- Job: top plate of a welded box that hangs a press feed unit from the customer's frame.
- Datum: the front left M16 frame bolt; u runs right, v back. Bolts at u = 0 and 345, v = 0, 163 and 326.
- Welded underneath: a box of 8 mm steel walls, outside u = 43 to 323, v = -7 to 359, its rear wall running on to u = -17; two posts 60 x 100 centred at u = 13, v = 81 and 253; stiffeners reaching forward to v = -30.
- A gear unit must be lowered through it, filling u = 54 to 164, v = 85 to 210. Cable sockets along the right wall need reaching from above.
- Worst pull at one front bolt: about 4.5 kN, in an emergency stop.
- Oily press shop. 40 a year, and the bolt pattern may change with each customer.

The bolt pattern changes by order, so the plate is laser-cut from S235: a new pattern is only a new file, and the steel welds to the walls.

It measures 393 x 393 mm, which covers the stiffeners in front and leaves 24 mm outside the bolt rows. The six holes are 18 mm for M16. The front left bolt stands 31 mm ahead of the nearest post, so the plate bends there. At 14 mm thick, 4.5 kN × 31 mm over a 55 mm strip gives about 78 MPa.

One window of 249 x 322 mm opens the box. Its left edge clears the gear unit by 2 mm, and it runs to within 14 mm of the right wall, so hands reach the sockets. Its corners are R10.

CAD program (build123d, mm):

```python
"""Carrier top. The front left bolt, from which u and v count, is at X = -101, Y = 335; Z = 0 is the underside, which is welded to the walls."""

from build123d import *

BLOCK_Y, BLOCK_L, BLOCKS = 278, 140, 3
PLATE_END = BLOCK_Y + BLOCKS * BLOCK_L
TOP_T = 14
BOX_FRONT = 328
RIB_D = 23
WINDOW_R = 10
TOP_NEAR, TOP_FAR, TOP_WINDOW = -125, 268, (-49, 350, 200, 672)
HOST_HOLES, HOST_D = [(x, y) for x in (-101, 244) for y in (335, 498, 661)], 18  # for M16


def window(x0, y0, x1, y1):
    with Locations(((x0 + x1) / 2, (y0 + y1) / 2)):
        RectangleRounded(x1 - x0, y1 - y0, WINDOW_R, mode=Mode.SUBTRACT)


with BuildPart() as top:
    with BuildSketch():
        with Locations((TOP_NEAR, BOX_FRONT - RIB_D)):
            RectangleRounded(TOP_FAR - TOP_NEAR, PLATE_END - BOX_FRONT + RIB_D, 3, align=Align.MIN)
        window(*TOP_WINDOW)
    extrude(amount=TOP_T)
    with Locations(*HOST_HOLES):
        Hole(HOST_D / 2)

result = top.part
```
